A rod of 11.95 mm passes through the underside of an aluminium drive block into a helium cylinder, and this piece keeps the rod's seal in place. Taking the block's lower face as zero, there is a round pocket 44 mm across and 4 mm deep. Above it lies the seal's 20 mm recess, holding a PTFE ring 15 mm outside on the rod. Three M4 threads sit on a 16 mm radius, 120 degrees apart. A displacer rises to 1.5 mm below the block's face once a second, so nothing may stand proud. The gas is clean, dry helium at 8 to 22 bar. The seal is renewed every 18 months. Yearly need: 300.

With only 1.5 mm to the displacer, the retainer has to lie flush, screws included. It is a disc 43.8 mm across and 4 mm thick, which fills the pocket's depth and drops in with 0.1 mm of play all round.

Three 90 degree countersinks, 9 mm wide, sink the M4 heads. They leave 1.75 mm of metal below the cone. I turn it from 304 because that thin seat is tightened again at every service and aluminium would bruise sooner.

The bore is 12.6 mm. That clears the rod by 0.3 mm, so the guide bush and not this plate steers it, yet still covers 1.2 mm of the PTFE ring's width. The outer edge that goes in first has a 0.5 mm chamfer. The disc is passivated, as it lives in clean helium.

The model, in FreeCAD:

```python
"""Seal retainer, drawn upside down: z = 0 is the block's lower face, and +Z points down to the displacer."""

from math import cos, radians, sin

import FreeCAD as App
import Part
from FreeCAD import Vector


def polar(r, *angles):
    return [Vector(r * cos(radians(a)), r * sin(radians(a)), 0) for a in angles]


CLEAR = {3: 3.4, 4: 4.5, 5: 5.5, 6: 6.6, 8: 9, 12: 13}
edge = 0.5
retainer_d = 44
retainer_t = 4
retainer_screws = polar(16, 0, 120, 240)
retainer_bore = 12.6
sink_r = 4.5

bottom = Vector(0, 0, -retainer_t)

body = Part.makeCylinder((retainer_d - 0.2) / 2, retainer_t, bottom)
rim = [e for e in body.Edges if abs(e.CenterOfMass.z + retainer_t) < 1e-4]
body = body.makeChamfer(edge, rim)

body = body.cut(Part.makeCylinder(retainer_bore / 2, retainer_t, bottom))

# 90 degree countersinks, open at the top face
hole_r = CLEAR[4] / 2
sink_depth = sink_r - hole_r
for pos in retainer_screws:
    body = body.cut(Part.makeCylinder(hole_r, retainer_t, pos + bottom))
    body = body.cut(Part.makeCone(hole_r, sink_r, sink_depth, pos - Vector(0, 0, sink_depth)))

result = body.removeSplitter()
Part.show(result)
```
